Three slotted light barriers in a linear stage report both ends of travel and home. We need the flag that rides with the carriage and interrupts them, 500 a year.

Datum: the middle of the steel block that carries it, with heights from the machine face, mm. The block's side is 44 long, spans z=32.5 to 66 and has M3 threads at ±9, z=39. The barriers' slots are 6 wide and centred 0.5 outside that side. Their floor is at z=23 and their top at z=31. With the carriage at mid-stroke, the beams lie at −181, −135 and +181. An end signal must come at 166 of travel and stay on until the carriage stops for good at 179. Speeds reach 3 m/s, and there is some grease about.

The end signal fixes the length. The beam is at 181 and must break at 166, so the flag reaches 15 either side of its middle: 30 in all. At 179 it still covers the beam, since its trailing edge is then at 164.

It is a flat blank of 1 mm DC01, laser cut and blackened, with no bends. Screwed to the block's side, its middle lies exactly in the slots' middle, with 2.5 mm free on either face.

It hangs down to z 25.5. That puts 5.5 mm of it in the slot and keeps 2.5 above the slot's floor. The top edge at z 44 leaves metal above the two 3.4 mm holes. The screw heads stay more than 5 mm above the barriers.

The model, in FreeCAD:

```python
"""Switch flag. Drawn flat, with the carriage's z along its y."""

import FreeCAD as App
import Part
from FreeCAD import Vector

CLEAR = {3: 3.4, 4: 4.5, 5: 5.5, 6: 6.6, 8: 9.0}  # ISO 273 medium clearance holes
FLAG_L, FLAG_T, FLAG_Z, FLAG_SCREW_X, FLAG_SCREW_Z = 30, 1, (25.5, 44), 9, 39
SIDES = (-1, 1)
FLAG_SPOTS = [(e * FLAG_SCREW_X, FLAG_SCREW_Z) for e in SIDES]

flag = Part.makeBox(FLAG_L, FLAG_Z[1] - FLAG_Z[0], FLAG_T, Vector(-FLAG_L / 2, FLAG_Z[0], 0))
for x, y in FLAG_SPOTS:
    flag = flag.cut(Part.makeCylinder(CLEAR[3] / 2, FLAG_T, Vector(x, y, 0)))

result = flag
Part.show(result)
```
